- Rotating shaft of a quadcopter's motor: it joins bell and propeller to two bearings. Heights are in mm above the motor's mounting face.
- Bearings with 5 mm bores stand at 3 to 8 and 10 to 15; the inner rings are 6.9 across. The rotor must draw out for service without force through the balls.
- The bell's hub, bore 5.5, sits from 19.5 to 26.5 and is pressed on.
- A propeller with a 5.03 bore lies on it up to 33.5. An M5 x 0.8 locknut, 6.2 high with its collar, clamps both.
- Below the lower bearing come a 0.3 shim and a 1 mm O-ring to be squeezed by 0.25, held by a washer and an M3 screw in the shaft's end.
- 22 N of thrust pulls upward at up to 23,000 rpm.
- 8,000 are needed a year, for dry outdoor use.

Bell and propeller are clamped together, so the shaft needs a stop under the bell. A 6.8 mm collar from 15 to 19.5 does that and rests on the upper bearing's inner ring without touching its shield.

The journal is 4.99 mm, a sliding fit, so the rotor draws out by hand. The bell's seat is 5.525 mm, a heavy press with 0.025 of interference, and larger than the journal and the stud. The lower end follows from the stack below the bearing: 3 - 0.3 - 0.75 = 1.95. The top, at 40.5, shows 0.8 mm above the nut.

The M3 tap drill runs on to height 25 and saves about 0.6 g. It stops inside the bell's seat, so the M5 stud, which carries the nut's pull, stays solid.

Stainless steel 420 resists damp and can be hardened. The shaft is turned, hardened and tempered, then journal and bell seat are ground in one holding so that the bell runs true.

The model, in build123d:

```python
"""Motor shaft. The nut draws propeller and bell against the collar, which rests on the upper bearing."""

import math
from build123d import *

BEARING_BORE = 5
BEARING_ZS = (3, 10)
JOURNAL_D = BEARING_BORE - 0.01
STATOR_H = 7
STATOR_Z = 8
STATOR_TOP = STATOR_Z + STATOR_H
CAP_UNDER = 19.5
SEAT_Z = 26.5
SHAFT_D, COLLAR_D, SHAFT_SEAT_D, PRESS = 5, 6.8, 5.5, 0.025  # M5 propeller shaft
SHAFT_TOP = 40.5
SHAFT_TAP = 7
SHAFT_BORE, SHAFT_BORE_TOP = 2.5, 25  # the M3 tap drill runs on and hollows the shaft up to the bell's seat
SHIM_T = 0.3
RING_CORD = 1
RING_SQUEEZE = 0.25
SHAFT_Z = BEARING_ZS[0] - SHIM_T - RING_CORD + RING_SQUEEZE


def half_section(points):
    """The section (radius, z) of a turned piece."""
    with BuildSketch(Plane.XZ) as sketch:
        Polygon(*points, align=None)
    return sketch.sketch


bore, journal, stud, collar, seat = SHAFT_BORE / 2, JOURNAL_D / 2, SHAFT_D / 2, COLLAR_D / 2, (SHAFT_SEAT_D + PRESS) / 2
with BuildPart() as shaft:
    revolve(half_section([(0, SHAFT_BORE_TOP), (bore, SHAFT_BORE_TOP - bore / math.tan(math.radians(59))), (bore, SHAFT_Z + SHAFT_TAP),
                          (1.5, SHAFT_Z + SHAFT_TAP), (1.5, SHAFT_Z), (journal - 0.3, SHAFT_Z), (journal, SHAFT_Z + 0.3),
                          (journal, STATOR_TOP), (collar, STATOR_TOP), (collar, CAP_UNDER), (seat, CAP_UNDER), (seat, SEAT_Z - 1),
                          (stud, SEAT_Z - 0.5), (stud, SHAFT_TOP - 0.6), (stud - 0.6, SHAFT_TOP), (0, SHAFT_TOP)]), Axis.Z)

result = shaft.part
```
